A pool robot's lid and filter basket lift out together. This part is what the owner pulls, and folded flat it must lock the lid to the deck.

Datum (mm): floor z 0; y 0 midway between the axles, nose toward -y; x from the middle, symmetric.
- Pivot: y -18, z 270, on two 3 mm pins from x 77 to 109, knurled to 3.2 mm where they stand in this part. They turn freely in the lid; swing 0 to 90 degrees, grip end rising.
- Lid pockets at the pivot: x 80.3 to 103.7, y -24.2 to -9.4, floor z 265.4.
- Bed in the lid, 4.3 deep under its top: arms as wide as the pockets, cross part y -125 to -82.
- Slots through pocket floor and deck: x 96.1 to 101.9, rear edge y -18.5, front edge y -31 in the deck and -34.5 in the lid. Behind the rear edge the deck's underside is at z 258.3.
- Finger notch in the lid under the cross part, open to the front: x ±42 at z 233, ±62 at z 253, back to y -101.5. Between x ±39 the latch's pocket runs on back to y -97.
- A groove in that pocket's back wall at y -97, z 242, 14 wide, can hold it folded.
- Load: 60 N at the grip, raised.
- Sun and pool water; 60,000 a year.

The pull comes with the part upright, so the load lies in its own plane. There the cross part is 40 mm deep, and 4 mm of thickness is plenty: 60 N over some 180 mm gives 2.7 N m at most, or about 2.5 MPa. That thin, it lies flush in the bed.

Each arm has two lugs on its pin. The outer lug runs on into a hook that passes the slot and reaches 3.9 mm past its rear edge, under the deck. Its sole is an arc about the pivot, so it swings out through the slot as the handle rises, and the lid cannot be left locked and lifted.

A tab 12 mm wide and 1.6 mm thick clicks 0.75 mm into the groove. Over its 14 mm length that bends it by about 1%, which ASA takes repeatedly.

Pin holes of 2.98 mm hold the pins' knurls tight here, so they turn in the lid. A lip with ribs under the front edge gives wet fingers a hold.

The part in build123d (millimetres):

```python
"""Handle."""

import math
from functools import cache
from build123d import *

DRAFT = 0.6
SLOPE = math.tan(math.radians(DRAFT))
FAR = 200  # beyond the robot, for cutting bodies
ROOF = [(-185, 108, 236, 233, 234), (-145, 115, 253, 249, 250), (-110, 118, 263, 257, 258), (-70, 120, 272, 262, 264), (-25, 120, 278, 266, 270),
        (25, 119, 282, 269.5, 274), (85, 112, 283, 271.5, 274.5), (130, 105, 282, 271, 274), (165, 99, 277, 267, 270)]
HUMP_X, HUMP_FOOT_X, TROUGH_X, RIDGE_X = 34, 48, 60, 77
SHOULDER = [(0.6, 0, 3), (1, 1, 7), (1, 8, 24)]  # control points: share of its width, further out, below the ridge
HANDLE_T, HANDLE_PIVOT, HANDLE_END = 4, (-18, 270), -14
HANDLE_IN_X, HANDLE_OUT_X, HANDLE_FRONT, HANDLE_BACK = 81, 103, -123, -83
KNUCKLE_R = 4
HANDLE_HEEL_R = 8.5
HANDLE_LIP = 5
LUG_X, LUG_T = (82, 97), 4
HOOK_FRONT, HOOK_BACK, HOOK_TOE, HOOK_DROP, HOOK_R = -7, -1, 3.4, 12, 15.8  # the handle's hooks, from its pivot
DETENT_W = 12
DETENT_T = 1.6
DETENT_Z = 242
DETENT_BITE = 0.75
PIN_HOLE_D = 2.98
POCKET_X = 39
POCKET_BACK = -97.5


def curve(table, x, column=1):
    """A smooth value at x from rows (x, value, ...): a cubic through the rows, straight beyond their ends."""
    xs, vs = [row[0] for row in table], [row[column] for row in table]
    rates = [(d - c) / (b - a) for a, b, c, d in zip(xs, xs[1:], vs, vs[1:])]
    inner = [(p * (c - b) + q * (b - a)) / (c - a) for p, q, a, b, c in zip(rates, rates[1:], xs, xs[1:], xs[2:])]
    slopes = [2 * rates[0] - inner[0], *inner, 2 * rates[-1] - inner[-1]]
    if not xs[0] < x < xs[-1]:
        k = 0 if x <= xs[0] else -1
        return vs[k] + slopes[k] * (x - xs[k])
    k = max(i for i, a in enumerate(xs) if a <= x)
    h = xs[k + 1] - xs[k]
    t = (x - xs[k]) / h
    return (1 + 2 * t) * (1 - t) ** 2 * vs[k] + t * (1 - t) ** 2 * h * slopes[k] + t * t * (3 - 2 * t) * vs[k + 1] + t * t * (t - 1) * h * slopes[k + 1]


def steps(first, last, count):
    return [first + (last - first) * k / (count - 1) for k in range(count)]


def peg(d, z0, z1, at=(0, 0), draft=DRAFT, plane=Plane.XY):
    """A boss, pin or hole of diameter d at z0 that narrows by its draft on the way to z1."""
    base = Plane(plane.from_local_coords((*at, z0)), plane.x_dir, plane.z_dir * (1 if z1 > z0 else -1))
    long = abs(z1 - z0)
    return Solid.make_cone(d / 2, d / 2 - long * math.tan(math.radians(draft)), long, base) if draft else Solid.make_cylinder(d / 2, long, base)


def cross_peg(d, x0, x1, at, draft=DRAFT):
    """The same across the robot, at (y, z)."""
    return peg(d, x0, x1, at, draft, Plane.YZ)


def brick(x0, x1, y0, y1, z0, z1):
    return Solid.make_box(abs(x1 - x0), abs(y1 - y0), abs(z1 - z0), Plane((min(x0, x1), min(y0, y1), min(z0, z1))))


def rounded(x0, x1, y0, y1, z, r):
    outline = Wire.make_polygon([(x0, y0, z), (x1, y0, z), (x1, y1, z), (x0, y1, z)])
    return Face(outline).fillet_2d(r, outline.vertices()).outer_wire() if r else outline


def tub(x0, x1, y0, y1, z0, z1, r=0, draft=DRAFT):
    """A block with corners of radius r that has these sizes at z0 and narrows by its draft on the way to z1."""
    e = abs(z1 - z0) * math.tan(math.radians(draft))
    return Solid.make_loft([rounded(x0, x1, y0, y1, z0, r), rounded(x0 + e, x1 - e, y0 + e, y1 - e, z1, r and max(r - e, 0.3))], ruled=True)


def side_prism(points, x0=-FAR, x1=FAR):
    """An outline of (y, z) points drawn across the robot."""
    return Solid.extrude(Face(Wire.make_polygon([(x0, y, z) for y, z in points])), (x1 - x0, 0, 0))


def mirrored(*shapes):
    """The shapes, and their mirror images on the other side of the robot."""
    return [*shapes, *(shape.mirror(Plane.YZ) for shape in shapes)]


@cache
def roof(inset=0.0):
    """All that lies under the top: two ridges with round shoulders, the trough between them and its hump."""
    def section(y):
        width, ridge, trough, hump = (curve(ROOF, y, column) for column in (1, 2, 3, 4))
        kink = inset * (ridge - trough) / 40  # keeps the wall's thickness on the ridge's slope
        top = [(HUMP_X, hump), (HUMP_FOOT_X, trough + 0.3), (TROUGH_X + kink, trough), (RIDGE_X + kink, ridge)]
        top = [(x, y, z - inset) for x, z in top]
        shoulder = [top[-1], *((RIDGE_X + (width - RIDGE_X) * share + out - inset * drop / 22, y, ridge - drop - inset * (1 - drop / 50)) for share, out, drop in SHOULDER)]
        flip = lambda points: [(-x, y, z) for x, y, z in reversed(points)]
        foot = [shoulder[-1], (width + 40, y, ridge - 70), (width + 40, y, 0)]
        return Wire([*Wire.make_polygon(flip(top) + top, close=False).edges(), Edge.make_bezier(*shoulder),
                     *Wire.make_polygon(foot + flip(foot), close=False).edges(), Edge.make_bezier(*flip(shoulder))])
    return Solid.make_loft([section(y) for y in steps(-185, 165, 11)])


def handle_block(gap, ahead=0.0):
    """The U of the handle in plan, with a gap all round and more of it ahead; it narrows downward."""
    def outline(z, g):
        front = HANDLE_FRONT - ahead
        half = [(0, front - g), (TROUGH_X, front - g), (RIDGE_X, front - 4 - g), (HANDLE_OUT_X - 8 + g / 2, front + 5 - g),
                (HANDLE_OUT_X + g, front + 19 - g / 2), (HANDLE_OUT_X + g, HANDLE_END + g), (HANDLE_IN_X - g, HANDLE_END + g),
                (HANDLE_IN_X - g, HANDLE_BACK + 5 + g / 2), (HANDLE_IN_X - 8 - g / 2, HANDLE_BACK + g)]
        return Wire.make_polygon([(x, y, z) for x, y in half[1:]] + [(-x, y, z) for x, y in half[:0:-1]])
    return Solid.make_loft([outline(240, gap - 0.6), outline(290, gap + 0.3)], ruled=True)


DETENT_Y = POCKET_BACK + 0.6 - (275 - DETENT_Z) * SLOPE  # the pocket's back wall, where the handle's tab clicks in


def lug_slab(x0, x1):
    """All between x0 and x1 round the handle's pivot, narrowing downward by its draft."""
    y, z = HANDLE_PIVOT
    return tub(x0, x1, y - HOOK_R, y + HOOK_R, z + 10, z - HOOK_R - 1)


@cache
def make_handle():
    """Folded, its two hooks lie under the deck and lock the lid in its middle. Raised, it frees the lid and carries only that and the basket:
    the robot cannot hang on it, and is lifted by its crossbar."""
    (y, z), r = HANDLE_PIVOT, KNUCKLE_R - 0.5
    with BuildPart() as handle:
        add(handle_block(0))
        add(roof(-0.2), mode=Mode.INTERSECT)
        add(roof(HANDLE_T - 0.2), mode=Mode.SUBTRACT)
        with BuildPart(mode=Mode.PRIVATE) as lugs:
            for x in LUG_X:
                with BuildSketch(Plane.YZ.offset(x)):
                    with BuildLine():
                        eye = ThreePointArc((y - r, z), (y, z - r), (y + r, z))
                        Polyline(eye @ 1, (y + r + 0.2, z + 12), (y - r - 0.2, z + 12), eye @ 0)
                    make_face()
                extrude(amount=LUG_T)
            with BuildSketch(Plane.YZ.offset(LUG_X[1])):  # the hook
                with BuildLine():
                    sole = RadiusArc((y + HOOK_FRONT, z - math.sqrt(HOOK_R ** 2 - HOOK_FRONT ** 2)), (y + HOOK_TOE - 0.3, z - math.sqrt(HOOK_R ** 2 - (HOOK_TOE - 0.3) ** 2)), -HOOK_R)
                    Polyline(sole @ 1, (y + HOOK_TOE, z - HOOK_DROP - 1), (y + HOOK_TOE - 2, z - HOOK_DROP), (y + HOOK_BACK, z - HOOK_DROP), (y + HOOK_BACK, z + 12),
                             (y + HOOK_FRONT - 0.4, z + 12), sole @ 0)
                make_face()
            extrude(amount=LUG_T)
            add(roof(0.6), mode=Mode.INTERSECT)
        add(mirrored(*(lugs.part & lug_slab(x, x + LUG_T) for x in LUG_X)))
        add(cross_peg(PIN_HOLE_D, -FAR, FAR, HANDLE_PIVOT, 0), mode=Mode.SUBTRACT)
        back, tip = DETENT_Y - 0.6, DETENT_Y + DETENT_BITE
        tab = side_prism([(back - DETENT_T - 0.1, DETENT_Z + 16), (back + 0.1, DETENT_Z + 16), (back - 0.1, DETENT_Z + 1), (tip, DETENT_Z), (tip, DETENT_Z - 1),
                          (back - 0.4, DETENT_Z - 3.5), (back - DETENT_T + 0.2, DETENT_Z - 3.5)])
        add(tab & tub(-DETENT_W / 2, DETENT_W / 2, -FAR, 0, DETENT_Z + 17, DETENT_Z - 5))
        add(brick(-FAR, FAR, y + 0.5, FAR, z, 2 * FAR) - cross_peg(2 * HANDLE_HEEL_R, -FAR, FAR, HANDLE_PIVOT, 0), mode=Mode.SUBTRACT)  # the heels clear the lid
        under = curve(ROOF, HANDLE_FRONT, 3) - HANDLE_T
        lip = [rounded(-x, x, HANDLE_FRONT + e, HANDLE_FRONT + 3.4 - e, level, 0) for x, e, level in ((TROUGH_X - 3, 0.5, under + 2), (POCKET_X + 5, 0.7, under - HANDLE_LIP))]
        add(Solid.make_loft(lip, ruled=True))
        add([tub(x - 1.1, x + 1.1, HANDLE_FRONT + 0.7, HANDLE_FRONT + 12, under + 3.6, under - HANDLE_LIP - 1.5, 0, 2) for x in steps(-30, 30, 11)])  # finger ribs
    return handle.part


result = make_handle()
```
